A telescopic shaft turns the gripper of a delta robot. Its outer member is a carbon tube, 30 mm outside and 27 inside. Your part joins that tube's lower end to a universal joint.

Take the joint's cross as zero and measure up the shaft. The joint's clamp hub ends at 34 mm, and its 16 mm bore takes a shank 16 mm deep. The hub has a keyway for a 5 x 5 x 12 mm key, and a 4 mm cross hole at 26 mm, square to the key, for a spring pin. The tube's end should sit at 38 mm. When the telescope is pushed right in, a 17 mm washer inside the tube comes down to that level, with a screw head under it, 10.5 mm across and 3.3 mm high.

Peak torque is 20 N m, and the end buffers can load the shaft with 1.1 kN. It moves with the tool, so keep it light. 40 a year.

One end must fill a 16 mm bore and the other must hold a 30 mm tube, so this is a stepped piece turned from both ends. 7075-T6 keeps it light and gives the keyed, cross-drilled shank a good margin: 20 N m on a plain 16 mm shank is 25 MPa, and keyway and hole raise that perhaps threefold.

The shank is 16 mm long. Its milled keyway clocks the joint, the clamp carries the torque, and the pin takes the buffers' pull.

The tube is glued into a socket 26 mm deep, with 0.06 mm all round for the adhesive. Over 2,450 mm² the joint sees about 0.5 MPa from torque and as much from the axial load. The outside is 34 mm, which leaves a wall of nearly 2 mm.

The 4 mm floor has a recess, 11 mm wide and 3.5 deep, that swallows the screw head at full travel.

The part in FreeCAD (millimetres):

```python
"""Tube yoke."""

import FreeCAD as App
import Part
from FreeCAD import Vector

Y = Vector(0, 1, 0)
Z = Vector(0, 0, 1)
YOKE_L, YOKE_BORE, YOKE_SEAT = 34, 16, 16
KEY, KEY_L, KEY_DEEP = 5, 12, 3  # DIN 6885; the keys clock the forks, the clamp hubs carry the torque
KEY_AT = YOKE_L - YOKE_SEAT / 2  # from a cross
YOKE_PIN = 4
SLEEVE_D = 34
SHAFT_D = 30
TUBE_YOKE_L = 30
TUBE_YOKE_FLOOR = 4


def turned(profile):
    """Revolves (radius, z) corners about z."""
    points = [Vector(x, 0, z) for x, z in profile]
    face = Part.Face(Part.makePolygon(points + points[:1]))
    return face.revolve(Vector(0, 0, 0), Z, 360)


def make_key(w, length):
    """DIN 6885 form A, lying along z with its back on x = 0."""
    r, h = w / 2, length / 2 - w / 2
    a, b = Vector(0, r, -h), Vector(0, r, h)
    c, d = Vector(0, -r, h), Vector(0, -r, -h)
    wire = Part.Wire([
        Part.LineSegment(a, b).toShape(),
        Part.Arc(b, Vector(0, 0, length / 2), c).toShape(),
        Part.LineSegment(c, d).toShape(),
        Part.Arc(d, Vector(0, 0, -length / 2), a).toShape(),
    ])
    return Part.Face(wire).extrude(Vector(w, 0, 0))


def keyway(shape, d, z):
    """A key's seat on the +x side of a shaft, and the hole for the hub's pin across it."""
    key = make_key(KEY, KEY_L).translated(Vector(d / 2 - KEY_DEEP, 0, z))
    pin = Part.makeCylinder(YOKE_PIN / 2, d, Vector(0, -d / 2, z), Y)
    return shape.cut(key).cut(pin)


def tube_yoke_blank():
    """From the lower cross."""
    r, stub, socket = SLEEVE_D / 2, YOKE_BORE / 2 - 0.01, SHAFT_D / 2 + 0.06
    tip, floor, top = YOKE_L - YOKE_SEAT, YOKE_L + TUBE_YOKE_FLOOR, YOKE_L + TUBE_YOKE_L
    return turned([(0, tip), (stub - 0.5, tip), (stub, tip + 0.5), (stub, YOKE_L), (r - 1, YOKE_L), (r, YOKE_L + 1), (r, top), (socket + 0.4, top), (socket, top - 0.4),
                   (socket, floor), (5.5, floor), (5.5, floor - 3.5), (0, floor - 3.5)])


yoke = keyway(tube_yoke_blank(), YOKE_BORE, KEY_AT)

result = yoke
Part.show(result)
```
